On an inversion table's bed frame, a cross member (the yoke) is welded across the back of a 38 mm square spine with 2 mm walls, and this part, one on each side, must strengthen that joint. With the spine's axis and the yoke's centre line as datum, the yoke measures 40 mm along the spine by 30 mm deep and its centre is 34 mm behind the axis; the spine's sides are free for 148 mm towards the foot end, up to an 8 mm access hole that must stay open. The user's 1335 N can pull along the spine, 201 mm behind the pivots that the yoke carries, and must be held at 1.5 times without yield. Yearly need is 40,000, painted with the frame.

The pull makes a moment of 1335 N × 0.220 m = 294 Nm at the spine's back wall. Passed through the yoke's 40 mm width alone, it would press and pull on the spine's 2 mm wall with about 7.3 kN. The joint needs a longer footing.

I use a flat plate on the spine's side wall, blanked from 3 mm S235, which welds readily. It runs 140 mm along the spine, 110 mm of that towards the foot end, where the user's pull comes from. That tail tapers to 18 mm high, so the stiffness fades out gradually.

A window of 40.25 x 30.25 mm fits round the yoke, so the plate can be welded to it all round. At least 7.8 mm of steel is left beside the window, enough for the die.

The top edge lies 6 mm in front of the spine's axis. That puts its weld near the middle of the wall, where the spine's bending stress is low.

The part in CadQuery (millimetres):

```python
"""Gusset. Lies on the spine's side, round the yoke, and spreads the pivots' moment along that wall."""

import cadquery as cq

WELD_PLAY = 0.25  # across a hole that a tube is welded through
SPINE_TUBE = (38, 38, 2, 4)
SPINE_W = SPINE_TUBE[0]
YOKE = (40, 30, 2, 3)
GUSSET_T, GUSSET = 3, [(-30, 6, 3), (-30, -57, 6), (32, -57, 10), (110, -12, 6), (110, 6, 3)]  # x, height over the spine's axis, corner
YOKE_Z = -(SPINE_W + YOKE[1]) / 2
YOKE_WINDOW = [(x * (YOKE[0] + WELD_PLAY) / 2, YOKE_Z + z * (YOKE[1] + WELD_PLAY) / 2, YOKE[3]) for x, z in [(-1, -1), (1, -1), (1, 1), (-1, 1)]]


def rounded_polygon(corners, thickness):
    """A plate from (x, y, radius) corners."""
    plate = cq.Workplane("XY").polyline([(x, y) for x, y, _ in corners]).close().extrude(thickness)
    for x, y, r in corners:
        if r:
            plate = plate.edges(cq.selectors.NearestToPointSelector((x, y, thickness / 2))).fillet(r)
    return plate


gusset = rounded_polygon(GUSSET, GUSSET_T).cut(rounded_polygon(YOKE_WINDOW, GUSSET_T))

result = gusset
```
